We need a cover for a palm-sized pipe robot that works under drips. Datum: middle of the cover's lower edge, x rearward, z up.

It fits over a tub 75 × 50 mm whose rim is at z = 6.5 and whose corners, cut 1.5 mm, have ledges at z = 0. Four lengthwise M2 screws enter the tub's end walls at y = ±21.5, z = 4. Gears 21 mm across turn at x = ±13.75, z = 3.2, out to y = ±23.3. Hubs 11.5 across turn at x = ±27.5, z = -5, from y = ±25.1 out to the wheels at ±30.5.

At the front, a Ø10 lens and lamps at y = ±10.5 look out at z = 12.8. Range sensors at z = 26.5 look ahead and 30° to each side. The board that carries them reaches forward to x = -38.1 between y = ±10.5, at z = 30.7 to 32.3. Electronics reach z = 35, and the top may reach 45.

At the rear, a USB plug enters at y = -3.6, z = 17.8, through an opening that a bought bung for a 12 × 9 hole closes. A slide switch, 11.6 × 4 × 5 with a 4 mm lever, sits at z = 9.7 below it. Twenty a year.

The cover carries no bearings and no threads, since its screws run on into the tub. At 20 a year I print it in tough resin, with no mould and with 1.5 mm walls, 0.8 mm where they lap the tub.

The body is 77 × 52 × 37 mm, which leaves 0.5 mm over the electronics. A rebate laps the tub by 6.5 mm, and by 3.5 mm where the long sides are relieved, with 0.2 mm of play all round, and small pads close that play under the four screws so that tightening does not bend the wall. Arches clear the large gears, and the lower edge is relieved by 3 mm over the hubs and all the way between them.

One rounded window, 32 × 12 mm, serves the lens and both lamps. Above it a 10.5 mm high opening runs across the front and into both slanted cheeks, so all three range sensors see out under a visor. Their carrier board stands 1.1 mm into this opening, so the cover does not drop straight on: it comes down 1.4 mm too far forward, slides back when its lower edge is just above the tub's rim, and then drops home. These openings have no panes, so the parts behind must stand splashes.

The charging port has an upright land 3 mm deep for a bung to grip. The switch sits in a pocket that stands 1.5 mm out at the rear, and whose floor takes the finger's push.

CAD program (FreeCAD, mm):

```python
"""Shell."""

import FreeCAD as App
import Part
from FreeCAD import Vector
import math

SIDES = {"left": -1, "right": 1}
M2 = 2
M2_CLEAR = 2.2
WHEELBASE = 55
IDLER_X = WHEELBASE / 4
TUB_L = 75
TUB_W = 50
TUB_H = 20
WALL = 1.5
TUB_Z = 16.5  # ground clearance
LAP = 6.5
NOTCH_W = 32.6
SHELL_SCREW_Y = 21.5
SHELL_SCREW_RISE = 4
SHELL_Z = TUB_Z + TUB_H - LAP
SHELL_L, SHELL_W, SHELL_H = 77, 52, 37
SHELL_PLAY, SHELL_CORNER, EDGE_R = 0.2, 0.9, 1.5
SKIRT_H, ARCH_H, ARCH_R, ARCH_BLEND = 9.5, 17.5, 14.2, 1.5
RELIEF_L, RELIEF_H, RELIEF_R = 64, 3, 7.5
CABIN_W, ROOF_W, ROOF_BEVEL = 44, 36, 5
FACE_W, CHEEK_L = 27, 18.5
VISOR_Z, VISOR_L = 34, 10
TAIL_X, TAIL_ANGLE, TAIL_R = 30.5, 24.5, 10
NOSE_W, NOSE_H, NOSE_L = 38, 22, 14
SHOULDER_W, SHOULDER_DROP, SHOULDER_CROWN = 5, 5, 0.75
WINDOW_W, WINDOW_H, WINDOW_Z = 32, 12, 12.8
SLOT_H, SLOT_L = 10.5, 14.2
PORT_W, PORT_H, PORT_R, PORT_RIM, PORT_L = 12, 9, 2, 1.2, 3  # passes a USB plug's grip
BRACKET_Z = TUB_Z + WALL
BRACKET_H = 14.4
CELL_T = 9
TAPE_T = 0.5
GUARD_SHEET = 0.2
CELL_SWELL = 1.4
POST_H = BRACKET_H + TAPE_T + CELL_T + GUARD_SHEET + CELL_SWELL
FRAME_Z = BRACKET_Z + POST_H
RAIL_T = 2
MAIN_T = 1
MAIN_Z = FRAME_Z + RAIL_T
MAIN_TOP = MAIN_Z + MAIN_T
USB_Y = -3.6
PORT_Z = MAIN_TOP + 1.3
RUN_W = 11.6
RUN_H = 4
RUN_DEPTH = 5
RUN_STROKE = 2.5
RUN_PLAY, RUN_RIM, RUN_FLOOR = 0.1, 0.9, 1.2
RUN_X, RUN_Z = SHELL_L / 2 + WALL - RUN_DEPTH, 39.7  # the middle of its base

X, Y, Z = Vector(1, 0, 0), Vector(0, 1, 0), Vector(0, 0, 1)


def block(x0, x1, y0, y1, z0, z1):
    """A box between two corners."""
    return Part.makeBox(x1 - x0, y1 - y0, z1 - z0, Vector(x0, y0, z0))


def place(shape, origin, x_dir, z_dir):
    """The shape, drawn at the origin, moved to a frame."""
    turn = App.Rotation(x_dir, z_dir.cross(x_dir), z_dir, "ZXY")
    return shape.transformed(App.Placement(origin, turn).toMatrix())


def slot(length, height, depth):
    """A bar along x with round ends, centred on the origin, its depth along z."""
    r, c, z = height / 2, (length - height) / 2, -depth / 2
    wire = Part.Wire([
        Part.LineSegment(Vector(-c, -r, z), Vector(c, -r, z)).toShape(),
        Part.Arc(Vector(c, -r, z), Vector(c + r, 0, z), Vector(c, r, z)).toShape(),
        Part.LineSegment(Vector(c, r, z), Vector(-c, r, z)).toShape(),
        Part.Arc(Vector(-c, r, z), Vector(-c - r, 0, z), Vector(-c, -r, z)).toShape(),
    ])
    return Part.Face(wire).extrude(Vector(0, 0, depth))


def round_upright(box, radius):
    """The box with its four edges along z rounded."""
    return box.makeFillet(radius, [e for e in box.Edges if e.BoundBox.ZLength > 0.1])


def trim(shape, origin, normal, inset=0):
    """Cut off all that lies outside a plane, which is first moved in by the inset."""
    out = Vector(normal).normalize()
    size = 4 * SHELL_L
    waste = Part.makeBox(size, size, size, Vector(-size / 2, -size / 2, 0))
    waste.Placement = App.Placement(origin - out * inset, App.Rotation(Z, out))
    return shape.cut(waste)


def cheek(side, z=0):
    """Slanted front wall of the shell: its origin at the face, the way it runs back, and the way out."""
    way = Vector(CHEEK_L, side * (CABIN_W - FACE_W) / 2, 0).normalize()
    return Vector(-SHELL_L / 2, side * FACE_W / 2, z), way, Vector(-abs(way.y), side * way.x, 0)


def shell_form(inset):
    """The shell as a solid body, or, inset by its wall, the room inside."""
    half_l, half_w, front = SHELL_L / 2 - inset, SHELL_W / 2 - inset, -SHELL_L / 2 + inset
    deck, arch_z, low = SKIRT_H - inset, ARCH_H - ARCH_R, -inset

    # the arches clear the large gears
    arch_r, blend_r = ARCH_R - inset, ARCH_BLEND + inset
    blend_z = deck + blend_r
    angle = math.asin((blend_z - arch_z) / (arch_r + blend_r))
    blend_x = IDLER_X + (arch_r + blend_r) * math.cos(angle)
    arch_mid, blend_mid = angle / 2 + math.pi / 4, angle / 2 - 0.75 * math.pi

    def on_arch(side, a):
        return Vector(side * (IDLER_X + arch_r * math.cos(a)), -half_w, arch_z + arch_r * math.sin(a))

    def on_blend(side, a):
        return Vector(side * (blend_x + blend_r * math.cos(a)), -half_w, blend_z + blend_r * math.sin(a))

    deck_left, deck_right = Vector(-blend_x, -half_w, deck), Vector(blend_x, -half_w, deck)
    meet_left, meet_right = on_arch(-1, angle), on_arch(1, angle)
    top_left = Vector(-IDLER_X, -half_w, arch_z + arch_r)
    top_right = Vector(IDLER_X, -half_w, arch_z + arch_r)
    base = Part.makePolygon([
        deck_left, Vector(-half_l, -half_w, deck), Vector(-half_l, -half_w, low),
        Vector(half_l, -half_w, low), Vector(half_l, -half_w, deck), deck_right])
    side_view = Part.Wire(base.Edges + [
        Part.Arc(deck_right, on_blend(1, blend_mid), meet_right).toShape(),
        Part.Arc(meet_right, on_arch(1, arch_mid), top_right).toShape(),
        Part.LineSegment(top_right, top_left).toShape(),
        Part.Arc(top_left, on_arch(-1, arch_mid), meet_left).toShape(),
        Part.Arc(meet_left, on_blend(-1, blend_mid), deck_left).toShape(),
    ])
    skirt = Part.Face(side_view).extrude(Vector(0, 2 * half_w, 0))
    # the nose round the camera window
    nose = block(front, front + NOSE_L, inset - NOSE_W / 2, NOSE_W / 2 - inset, deck, SHELL_H)
    skirt = skirt.fuse(nose).removeSplitter()
    if not inset:
        skirt = skirt.makeFillet(EDGE_R, [
            e for e in skirt.Edges
            if abs(abs(e.CenterOfMass.y) - NOSE_W / 2) < 0.01 and e.BoundBox.ZMax < SHELL_H - 1])
        skirt = skirt.makeFillet(EDGE_R, [
            e for e in skirt.Edges
            if (abs(abs(e.CenterOfMass.x) - half_l) < 0.01 or abs(abs(e.CenterOfMass.y) - half_w) < 0.01)
            and SKIRT_H - WALL < e.CenterOfMass.z < SHELL_H - 1])
    skirt = trim(skirt, Vector(0, 0, NOSE_H), Z, inset)
    # its shoulders fall away from the cheeks
    for side in SIDES.values():
        origin, way, out = cheek(side, NOSE_H - 1.25 * inset)
        top, crown, foot, foot_up, top_up = [origin + out * u + Z * v for u, v in (
            (0, 0), (SHOULDER_W / 2, SHOULDER_CROWN - SHOULDER_DROP / 2), (SHOULDER_W, -SHOULDER_DROP),
            (SHOULDER_W, 3), (0, 3))]
        wire = Part.Wire([Part.Arc(top, crown, foot).toShape()]
                         + Part.makePolygon([foot, foot_up, top_up, top]).Edges)
        skirt = skirt.cut(Part.Face(wire).extrude(way * (1.2 * NOSE_L)))

    # upright flanks, joined by round corners to the sloping tail
    lean = math.radians(TAIL_ANGLE)
    width = CABIN_W - 2 * inset
    cabin = round_upright(block(-inset - 1.5 * SHELL_L, -inset, -width / 2, width / 2, -SHELL_L, SHELL_L),
                          TAIL_R - inset)
    cabin = place(cabin, Vector(TAIL_X, 0, SHELL_H), Vector(math.cos(lean), 0, math.sin(lean)),
                  Vector(-math.sin(lean), 0, math.cos(lean)))
    cabin = trim(cabin, Vector(0, 0, SHELL_H), Z, inset)
    cabin = trim(cabin, Vector(0, 0, deck - 1), Vector(0, 0, -1))
    cabin = trim(cabin, Vector(front, 0, 0), Vector(-1, 0, 0))
    for side in SIDES.values():
        cabin = trim(cabin, Vector(0, side * ROOF_W / 2, SHELL_H),
                     Vector(0, side * ROOF_BEVEL, (CABIN_W - ROOF_W) / 2), inset)
    if not inset:
        cabin = cabin.makeFillet(EDGE_R, [
            e for e in cabin.Edges
            if min(v.Z for v in e.Vertexes) > SHELL_H - ROOF_BEVEL - 0.1 and e.CenterOfMass.x > front + 1])
    for side in SIDES.values():
        origin, way, out = cheek(side)
        cabin = trim(cabin, origin, out, inset)
        if not inset:
            rim = []
            for e in cabin.Edges:
                heights = [v.Z for v in e.Vertexes]
                if (abs((e.CenterOfMass - origin).dot(out)) < 0.01
                        and min(heights) > SHELL_H - ROOF_BEVEL - 1 and max(heights) - min(heights) > 0.05):
                    rim.append(e)
            cabin = cabin.makeFillet(1, rim)
    # visor
    cabin = trim(cabin, Vector(-SHELL_L / 2, 0, VISOR_Z), Vector(VISOR_Z - SHELL_H, 0, VISOR_L), inset)
    # the tail is cut off flush with the skirt's rear face
    cabin = trim(cabin, Vector(half_l, 0, 0), X)
    return skirt.fuse(cabin).removeSplitter()


shell = shell_form(0)
# the cheeks blend into the deck, between the nose and the arches
bounds = block(-SHELL_L / 2, SHELL_L / 2, -SHELL_W / 2 + EDGE_R + 0.1, SHELL_W / 2 - EDGE_R - 0.1, -SHELL_H, SHELL_H)
blends = []
for side in SIDES.values():
    origin, way, out = cheek(side, SKIRT_H)
    blend = ARCH_H - SKIRT_H
    start = (NOSE_W - FACE_W) / 2 / abs(way.y)
    centre = blend - 0.05
    thin = centre - math.sqrt(blend**2 - 0.05**2)
    middle = centre - blend / math.sqrt(2)
    high, mid, far, far_low, corner, high_in = [origin + way * start + out * u + Z * v for u, v in (
        (thin, blend - 0.1), (middle, middle), (blend - 0.1, thin),
        (blend - 0.1, -0.1), (-0.1, -0.1), (-0.1, blend - 0.1))]
    wire = Part.Wire([Part.Arc(high, mid, far).toShape()]
                     + Part.makePolygon([far, far_low, corner, high_in, high]).Edges)
    length = math.hypot(CHEEK_L, (CABIN_W - FACE_W) / 2) - start - 0.2
    blends.append(Part.Face(wire).extrude(way * length).common(bounds))
shell = shell.multiFuse(blends).removeSplitter()
for x in (-SHELL_L / 2, SHELL_L / 2):
    for y in (-SHELL_W / 2, SHELL_W / 2):
        diamond = Part.makePolygon([
            Vector(x + SHELL_CORNER, y, 0), Vector(x, y + SHELL_CORNER, 0), Vector(x - SHELL_CORNER, y, 0),
            Vector(x, y - SHELL_CORNER, 0), Vector(x + SHELL_CORNER, y, 0)])
        shell = shell.cut(Part.Face(diamond).extrude(Vector(0, 0, SKIRT_H)))
shell = shell.cut(shell_form(WALL))
# rebate that laps the tub
a, b, c = TUB_L / 2 + SHELL_PLAY, TUB_W / 2 + SHELL_PLAY, WALL - SHELL_PLAY
rebate = Part.makePolygon([Vector(x, y, 0) for x, y in (
    (a, c - b), (a, b - c), (a - c, b), (c - a, b), (-a, b - c), (-a, c - b), (c - a, -b), (a - c, -b), (a, c - b))])
shell = shell.cut(Part.Face(rebate).extrude(Vector(0, 0, LAP)))
shell = shell.cut(block(-TUB_L / 2 - SHELL_PLAY, 0, -NOTCH_W / 2, NOTCH_W / 2, LAP, SKIRT_H - WALL))
# relief over the hubs
relief_l = RELIEF_L - 2 * math.sqrt(RELIEF_R**2 - (RELIEF_R - RELIEF_H) ** 2) + 2 * RELIEF_R
shell = shell.cut(place(slot(relief_l, 2 * RELIEF_R, 2 * SHELL_W), Vector(0, 0, RELIEF_H - RELIEF_R), X, Vector(0, -1, 0)))
# camera window
shell = shell.cut(place(slot(WINDOW_W, WINDOW_H, WALL), Vector(-SHELL_L / 2 + WALL / 2, 0, WINDOW_Z), Y, X))
# the range sensors look out under the visor, ahead and through both cheeks
slot_z = NOSE_H + SLOT_H / 2
shell = shell.cut(block(-SHELL_L / 2 - 2 * WALL, -SHELL_L / 2 + 2 * WALL, -FACE_W / 2, FACE_W / 2, NOSE_H, NOSE_H + SLOT_H))
for side in SIDES.values():
    origin, way, out = cheek(side, slot_z)
    shell = shell.cut(place(slot(2 * SLOT_L, SLOT_H, 4 * WALL), origin, way, out))


def port(rim, length):
    """The port's outline, grown by a rim, as a solid that ends at the rear face."""
    w, h = PORT_W / 2 + rim, PORT_H / 2 + rim
    solid = round_upright(block(-w, w, -h, h, -length, 0), PORT_R + rim)
    return place(solid, Vector(SHELL_L / 2, USB_Y, PORT_Z - SHELL_Z), Y, X)


# port for the charging plug, with an upright land for its bung
shell = shell.fuse(port(PORT_RIM, PORT_L)).removeSplitter()
shell = shell.cut(port(0, 2 * PORT_L))
# pocket for the run switch: its floor takes the finger's push
run_z = RUN_Z - SHELL_Z
w, h = RUN_W / 2 + RUN_PLAY, RUN_H / 2 + RUN_PLAY
shell = shell.fuse(block(RUN_X - RUN_FLOOR, RUN_X + RUN_DEPTH, USB_Y - w - RUN_RIM, USB_Y + w + RUN_RIM,
                         run_z - h - RUN_RIM, run_z + h + RUN_RIM)).removeSplitter()
shell = shell.cut(block(RUN_X, RUN_X + RUN_DEPTH, USB_Y - w, USB_Y + w, run_z - h, run_z + h))
shell = shell.cut(block(RUN_X - RUN_FLOOR, RUN_X, USB_Y - RUN_STROKE - 1, USB_Y + RUN_STROKE + 1,
                        run_z - RUN_H / 4, run_z + RUN_H / 4))
# pads with a lead-in close the play under the four screws
pads = []
for end in (-1, 1):
    for y in (SHELL_SCREW_Y, -SHELL_SCREW_Y):
        pads.append(Part.makeCone(M2, M2 + SHELL_PLAY * math.tan(math.radians(70)), SHELL_PLAY,
                                  Vector(end * TUB_L / 2, y, SHELL_SCREW_RISE), Vector(end, 0, 0)))
shell = shell.multiFuse(pads).removeSplitter()
for y in (SHELL_SCREW_Y, -SHELL_SCREW_Y):
    shell = shell.cut(Part.makeCylinder(M2_CLEAR / 2, 2 * SHELL_L, Vector(-SHELL_L, y, SHELL_SCREW_RISE), X))

result = shell.removeSplitter()
Part.show(result)
```
